The last cell of a lead-acid battery delivers its current to the outside through this piece, which gathers six positive plates and carries an upright lead pillar. Heights count from the plate tops, and x from the cell's middle toward the end wall. Tabs 16 mm wide, 1.5 thick and 9 high stand at x = ±4, ±12 and ±20 mm. The pillar is 12 mm across, on the tabs' centre line at x = 4.25, with its foot at 10.5 mm. A terminal bushing surrounds it from 19 mm upward. The cell's walls are 24.8 mm either side of its middle, and separators between the plates reach 2 mm up; negatives below must not be touched. It carries 75 A for long spells and 600 A in a cold start, wetted by acid. One per battery makes 100,000 a year.

Casting the piece in lead-tin round both the tabs and the pillar's foot makes every joint in one pour.

The bar is 48.6 mm long, which leaves 0.5 mm to each wall and 3.5 mm of metal beyond the outer tabs. It is 22 mm wide and 6 thick. The underside lies 5 mm above the plates, so the tabs sink 4 mm into it and 3 mm of air remains over the separators.

The pillar would have little hold on a 6 mm bar, so a round boss rises about it, 18 mm across at its foot and gripping 6 mm of its length. The boss ends at 16.5 mm, 2.5 below the bushing.

The bar's section is about 130 mm². Even if all 600 A passed through one side of it, that would be 4.6 A/mm². The bar's 1° of draft runs sideways from the tabs' centre line, over its ends, top and underside. The mould must therefore part on that line and draw off in two halves; lifted off along the pillar in one piece, it would find draft on the boss alone, 5°, and drag on the bar.

CAD program (build123d, mm):

```python
"""Positive end strap. z = 0 is the bar's underside, 5 mm above the plate tops; y = 0 is the tabs' centre line."""

from collections import namedtuple
from math import radians, tan
from build123d import *

DRAFT = 0.5
Plate = namedtuple("Plate", "frame wire paste taper foot")
CASE_H = 250
MELT = 1
CELLS = 6
CELL_PITCH = 51.1
FLOOR, PARTITION = 3, 1.1  # partitions thicken downward with the cores' draft
EAR_H = 12
POST_X = 132
ROW_Y = 45
PILLAR_D = 12
PLATE_H = 228
PLATE_Z = 6
POSITIVES, NEGATIVES = range(-5, 6, 2), range(-6, 7, 2)  # places in the stack, from its middle
FAN = DRAFT / NEGATIVES[-1]  # from one plate to the next
POSITIVE = Plate(1.5, 1.5, 1.85, FAN, 0)  # stands in the fold of its mat; 1.7 kg of lead dioxide a cell
NEGATIVE = Plate(1.5, 1.2, 1.5, 0, PLATE_Z - FLOOR)  # stands on the floor; 1.4 kg of sponge lead a cell
LUG_W, LUG_H, LUG_SUNK, LUG_KNEE, LUG_BEND = 16, 9, 4, 1.5, 30
BENT = {NEGATIVES[0]: LUG_BEND, NEGATIVES[-1]: -LUG_BEND}  # only the outer negatives' lugs are bent, none in this strap
STRAP_W = 22
STRAP_T = 6
STRAP_END = 24.3
SOCKET_D, SOCKET_H, SOCKET_FLOOR = 18, 6, 5.5
CORE_Z = CASE_H + EAR_H + MELT
STRAP_Z = PLATE_Z + PLATE_H + LUG_H - LUG_SUNK
CELL_X = [(i - (CELLS - 1) / 2) * CELL_PITCH for i in range(CELLS)]


def cell_wall(z):
    """From the middle of a cell to its partition, at height z."""
    return (CELL_PITCH - PARTITION) / 2 - (CORE_Z - z) * tan(radians(DRAFT))


def plate_at(place, side=1):
    """A plate in its cell, lug to that side. The outer ones lie on the walls, and all gaps are 2 from foot to top."""
    pitch = (cell_wall(PLATE_Z) - NEGATIVE.paste / 2) / NEGATIVES[-1]
    lean = Rot(0, place * FAN, 0)
    return Rot(0, 0, 90 - 90 * side) * Pos(place * pitch, 0, PLATE_Z) * lean * Plane.YZ.location


def lug(plate, bend=0):
    knee = Vector(PLATE_H + LUG_KNEE, 0)
    tip = knee + Vector(LUG_H - LUG_KNEE, 0).rotate(Axis.Z, bend)
    with BuildPart() as tab:
        with BuildSketch(Plane.YZ.offset(ROW_Y)):
            with BuildLine():
                if bend:
                    FilletPolyline((PLATE_H, 0), knee, tip, radius=plate.frame)
                else:
                    Line((PLATE_H, 0), tip)
            trace(line_width=plate.frame)
        extrude(amount=LUG_W / 2, both=True)
    return tab.part


def in_strap(make, places, plate):
    """The lugs or grids that a strap joins, as they lie in it."""
    return [Pos(0, -ROW_Y, -STRAP_Z) * plate_at(place) * make(plate, BENT.get(place, 0)) for place in places]


places = POSITIVES
plate = POSITIVE
toward = 1

socket_x, lugs = toward * (POST_X - CELL_X[-1]), in_strap(lug, places, plate)
with BuildPart() as strap:
    with BuildSketch(Plane.XZ):
        Rectangle(2 * STRAP_END, STRAP_T, align=(Align.CENTER, Align.MIN))
    extrude(amount=STRAP_W / 2, both=True, taper=1)
    with BuildSketch(Plane.XY.offset(SOCKET_FLOOR)), Locations((socket_x, 0)):
        Circle(SOCKET_D / 2)
    extrude(amount=SOCKET_H, taper=5)
    with Locations((socket_x, 0, SOCKET_FLOOR + SOCKET_H)):
        Hole(PILLAR_D / 2, SOCKET_H)
    add(lugs, mode=Mode.SUBTRACT)

result = strap.part
```
